Carries a switch rotor's torque out through a gas seal. Datum: mounting face, z positive to the front.

- Rotor: hexagon socket 17 across flats, from z −52 back to −82.
- Front coupling: the same socket, from z 8.2; the next shaft begins at z 18.
- In both sockets one flat lies 1 mm nearer the axis, so that they engage one way only. These two flats are in line.
- Bearing: bore 20.1, thrust face Ø30 at z −48.5; leave 0.2 mm of end play. Gas pushes the shaft forward.
- Seals: two O-rings 20 × 3 at z −8 and −18, in grooves Ø24.8, slid on from the front.
- The shaft goes in from the front through a Ø32 bore.
- Load: blows of up to 330 N·m (estimated), both ways, 8,000 operations.
- SF6 behind the seals, indoor air before them.
- 2,000 a year.

Two hexagons take the blows and a smooth land between them runs in the seals, so one steel has to be both tough and hard. I use 42CrMo4, turned from both ends, milled, and hardened to 42 HRC.

The hexagons measure 16.9 across flats, with one flat a millimetre deeper. The largest circle inside is 15.9 mm, and 330 N·m on that alone gives 16T/πd³ = 420 MPa in shear, which the hardened steel bears.

The land is Ø19.92. It squeezes the 3 mm rings to 2.44 mm, or 19%. It is ground, and hard-chromed because its front end meets damp air. At the front it tapers to Ø19 over 1.5 mm. The taper alone would not spare the rings: in their grooves they close to 24.8 − 2 × 3 = 18.8 mm, so the front hexagon's milled edges would stand 0.1 mm into them and could nick them. The rings therefore go on over a smooth cap on that hexagon, Ø19.5 outside with a 0.2 mm wall and a tapered nose, which passes the bearing's 20.1 mm bore and is pulled off before the coupling goes on. The cap is a fitting tool and no part of the shaft.

A Ø28 collar, 3.3 mm thick, rests on the bearing's thrust face and passes the Ø32 bore. The front hexagon ends at z 17.5, half a millimetre short of the next shaft.

The part in CadQuery (millimetres):

```python
"""Drive shaft. The gas pushes its collar against the flange of the front bearing."""

import math

import cadquery as cq

MID_Y = 351
RUN = 0.08
HEX_PLAY = 0.1  # a hexagon in its broached socket
WALL = 8
TUB_HALF_L = 312
ROTOR_Y = 52
DRIVE_HEX = 17
HEX_CORNERS = 19
HUB_L = 30
SLEEVE_L = MID_Y - TUB_HALF_L + WALL
MASTER_FLAT = 1  # one flat of each drive hexagon lies so much deeper, so that the shaft couples one way only
THRUST_T = 1.5
LAND_END = 8
COLLAR_D = 28
SHAFTS_MEET = 18
SHAFT_D = 20
END_PLAY = 0.2


def drive_hexagon(flats, start, end):
    """A hexagon with its master flat toward +y."""
    plane = cq.Workplane("XY", origin=(0, 0, start))
    beyond_flat = (
        plane.center(0, flats - MASTER_FLAT)
        .rect(flats, flats)
        .extrude(end - start)
    )
    return plane.polygon(6, flats / math.cos(math.pi / 6)).extrude(end - start).cut(beyond_flat)


def drive_cut(start, end):
    """What is milled off a shaft's end to leave a drive hexagon."""
    return (
        cq.Workplane("XY", origin=(0, 0, start))
        .circle(DRIVE_HEX)
        .extrude(end - start)
        .cut(drive_hexagon(DRIVE_HEX - HEX_PLAY, start, end))
    )


rear, front, lead_in = 2 - ROTOR_Y - HUB_L, SHAFTS_MEET - 0.5, 1.5
collar_end = -SLEEVE_L - THRUST_T - END_PLAY
shaft = (
    cq.Workplane("XZ")
    .polyline([
        (0, rear),
        (HEX_CORNERS / 2, rear),
        (HEX_CORNERS / 2, -ROTOR_Y),
        (COLLAR_D / 2, -ROTOR_Y),
        (COLLAR_D / 2, collar_end),
        ((SHAFT_D - RUN) / 2, collar_end),
        ((SHAFT_D - RUN) / 2, LAND_END - lead_in),
        (HEX_CORNERS / 2, LAND_END),  # eases the land into the O-rings; a cap covers the hexagon as they go on
        (HEX_CORNERS / 2, front),
        (0, front),
    ])
    .close()
    .revolve(360, (0, 0, 0), (0, 1, 0))
    .faces("<Z or >Z").edges().chamfer(0.8)
    .edges(cq.selectors.RadiusNthSelector(-1)).chamfer(0.4)
)
for start, end in ((rear, -ROTOR_Y), (LAND_END, front)):
    shaft = shaft.cut(drive_cut(start, end))

result = shaft
```
